Two of these, 3,000 a year, form the last stops of a screw-driven carriage, one on the inner face of each end block. From that face, the block's seat has a mouth 27 mm wide and 1 mm deep, then widens to 27.9 mm down to its floor at 3 mm, where a central hole of up to 22 mm lets the 12 mm turning screw through; the carriage's flat end, at least 27 mm across with a 15 mm hole, must first be touched when it is 5 mm from the block. The controller normally brakes the carriage before that point, but after a fault it can arrive at 0.25 m/s with 153 kg in all, or be pressed on by the motor with 1.4 kN, in dry dust and some grease at 10 to 45 °C.

At full speed the carriage and its load carry 0.5 x 153 x 0.25² = 4.8 J, which metal against metal would stop with a sharp blow to carriage and end block. I use a polyurethane ring. If it gives 2 mm with the motor off, the mean force is 4.8 / 0.002 = 2.4 kN, before the turning parts' share; the peak is still to be tested.

The length is 8 mm: 3 mm in the seat and 5 mm standing out, where the carriage must first touch. Under the motor's 1.4 kN, the narrowest support, the seat's floor between 22 and 27.9 mm, sees 1,400 / 231 = 6 MPa.

At 28 mm outside, the ring has to be squeezed by 1 mm to pass the 27 mm mouth. It then spreads behind the lip and stays there without glue or screws. The 16 mm bore leaves 2 mm all round the turning screw, which also gives the rubber room to bulge inward.

With both diameters taken from stock tube, each piece needs only sawing to length, and no mould.

The model, in CadQuery:

```python
"""Buffer. z = 0 is the end on the seat's floor, 3 mm inside the end block's inner face; z points to the carriage."""

import cadquery as cq

LENGTH = 320
STROKE, LEAD = 170, 5
OVERRUN = 2 * LEAD  # braking room between each end of the stroke and its buffer
CARRIAGE_L = 120
BUFFER_D = 28
BUFFER_BORE = 16
BUFFER_SINK = 3
BUFFER_L = BUFFER_SINK + (LENGTH - CARRIAGE_L - STROKE) / 2 - OVERRUN

buffer = (
    cq.Workplane("XY")
    .circle(BUFFER_D / 2)
    .circle(BUFFER_BORE / 2)
    .extrude(BUFFER_L)
)

result = buffer
```
